Design the straight middle of a robot's forearm, 401 mm long between two weld seams. The turned aluminium ends beyond the seams will be made to suit its section; one leads to a wrist coupling 112 mm across, which the forearm should not exceed. Its middle lies about 0.52 m short of the tool. It carries a bending moment of 300 N·m with the arm stretched out and loaded, and 802 N·m at the elbow's peak. At 300 N·m its own bending may move the tool by 1 mm at most. Keep it under 2 kg, since elbow and shoulder carry it. Wires run through it, and a hose strap goes round it. We need 800 a year.

Stiffness for little weight calls for the widest thin tube that the wrist allows. Drawn 6061 tube of 110 x 4 mm stays just inside the 112 mm coupling and welds to the aluminium ends. It only has to be sawn square to 401 mm; paint follows once the ends are on.

Its second moment is 1.87 million mm⁴. At 300 N·m over its whole length it bends by 300,000 x 401 / (69,000 x 1,870,000) = 0.9 mrad, which moves the tool 0.5 mm.

At the 802 N·m peak the stress is 802,000 / 34,000 = 24 MPa. Welding softens 6061 near the seams, but not nearly to that level, so no thicker ends are needed.

The tube weighs 1.4 kg. Its 102 mm bore leaves ample room for wires, and the plain round outside takes a strap anywhere.

CAD program (FreeCAD, mm):

```python
"""Forearm."""

import FreeCAD as App
import Part
from FreeCAD import Vector

FOREARM = 716  # axis 3 to axis 4
WRIST_BRANCH = 73
BEND_RUN = 122  # axis 3 to the bend's face on the forearm
FORE_L = FOREARM - BEND_RUN - WRIST_BRANCH
FORE_R, FORE_WALL, FORE_FLARES = 55, 4, (40, 40)
WELD_NECK = 20


def link_seams(length, flares):
    return flares[0] + WELD_NECK, length - flares[1] - WELD_NECK


first, second = link_seams(FORE_L, FORE_FLARES)
base = Vector(0, 0, first)
outer = Part.makeCylinder(FORE_R, second - first, base)
inner = Part.makeCylinder(FORE_R - FORE_WALL, second - first, base)

result = outer.cut(inner)
Part.show(result)
```
